Mains current of up to 10 A at 90 to 264 V has to be rectified ahead of a 750 W supply's boost stage. The part is clamped to the flat face of an upright heat sink by one M3 screw, 15.9 mm above the board; its four leads enter 1.4 mm holes in a row 2.9 in front of that face, at 12.5 and 2.5 to one side of the screw and 5 and 12.5 to the other. It may lose 15 W, a transistor's body begins 17.9 to one side of the screw, and we buy 60,000 a year.

A single-row GBJ bridge, 800 V and 25 A, puts all four diodes in one bought package with one screw. 800 V is more than twice the 373 V peak of 264 V mains. At 1 K/W, 15 W lifts the junction 15 K above the case.

The moulded body is 30 wide, 20 high and only 3.6 thick, so heat has a short way to the sink, and it ends 2.9 from the transistor beside it. The 3.4 hole through it takes the clamp screw. The body starts 4.9 above the board, and its 1.1 leads go on 1.4 below the board for wave soldering.

The uneven spacing of the leads and a 3 mm bevel on one top corner show which way round it goes.

The part in CadQuery (millimetres):

```python
"""Bridge rectifier."""

import cadquery as cq

BOARD_T = 1.6
SINK_LIFT = 2.5
FIN = 1
FIN_PITCH = 2.7
FINS_BELOW = 5
SCREW_GAP = 3.2
SINK_SCREW_Z = (FINS_BELOW - 1) * FIN_PITCH + FIN + SCREW_GAP / 2
LEAD_TAIL = 1.4
LEAD_ROW = -2.9
BRIDGE_T = 3.6
LEADS = [(x, LEAD_ROW) for x in (-12.5, -2.5, 5, 12.5)]

hole = SINK_LIFT + SINK_SCREW_Z
bridge = (
    cq.Workplane("XZ")
    .moveTo(0, hole - 1)
    .rect(30, 20)
    .moveTo(0, hole)
    .circle(1.7)
    .extrude(BRIDGE_T)
    .edges("|Y and >Z and <X")
    .chamfer(3)
)
leads = (
    cq.Workplane("XY", origin=(0, 0, -BOARD_T - LEAD_TAIL))
    .pushPoints(LEADS)
    .circle(1.1 / 2)
    .extrude(BOARD_T + LEAD_TAIL + hole - 10)
)

result = bridge.union(leads)
```
